Background: a router's tool magazine hangs beside the gantry on a two-piece welded arm. This piece is the first half, running outward from a steel root plate.

- Datum: the root plate's outer face.
- The second half is a flat-lying 80 x 40 mm steel tube. It meets the front side of this piece at a right angle, centred 171 mm out, with tops and undersides level.
- The magazine weighs up to 80 kg. Its centre is 91 mm out and 378 mm in front of this piece's axis.
- The gantry starts and stops hard all day, and the tool positions must not wander.
- A cable runs past the outer end, which is capped.
- One per machine, 120 a year.

The magazine hangs far in front, so this short piece is mainly twisted: 785 N x 0.378 m = 297 N m. That settles the section. In a closed 80 x 40 x 4 mm tube the shear stress is 297,000 / (2 x 76 x 36 x 4) = 14 MPa. An open channel of the same outline and wall would reach some 370 MPa and yield.

The 40 mm height matches the other half of the arm, so the two lie level. The other tube's top and bottom walls then meet this one's 8 mm corner radii, which leaves a groove above and below, 1 mm wide at its root and 8 mm at the surface. Both grooves are filled flush with weld, as a plain fillet would not bridge them. The tube is S235, which welds without preheating, and is simply sawn to 221 mm. That covers the other tube's full width, from 131 to 211 mm out, and leaves 10 mm for the weld beyond it. There are no holes, so nothing weakens the section.

The part in CadQuery (millimetres):

```python
"""Cross arm, drawn on end: z runs outward from the root plate's outer face, x to the back and y up."""

import cadquery as cq

BEAM_L = 2380
BEAM_END_T = 12
ARM_W, ARM_H, ARM_WALL = 80, 40, 4
X_REACH = 1015
X_OFFSET = 50
TOOL_CIRCLE = 240
FORE_ARM_AT = (80, 140)


def rounded(w, h, radius, long):
    return cq.Workplane("XY").rect(w, h).extrude(long).edges("|Z").fillet(radius)


def cut_tube(w, h, wall, long):
    outer = rounded(w, h, 2 * wall, long)
    bore = rounded(w - 2 * wall, h - 2 * wall, wall, long)
    return outer.cut(bore)


BEAM_END = BEAM_L / 2 + BEAM_END_T
MAGAZINE_X = X_REACH + X_OFFSET + TOOL_CIRCLE
CROSS_ARM_L = MAGAZINE_X + FORE_ARM_AT[0] + ARM_W / 2 + 10 - (BEAM_END + BEAM_END_T)

result = cut_tube(ARM_W, ARM_H, ARM_WALL, CROSS_ARM_L)
```
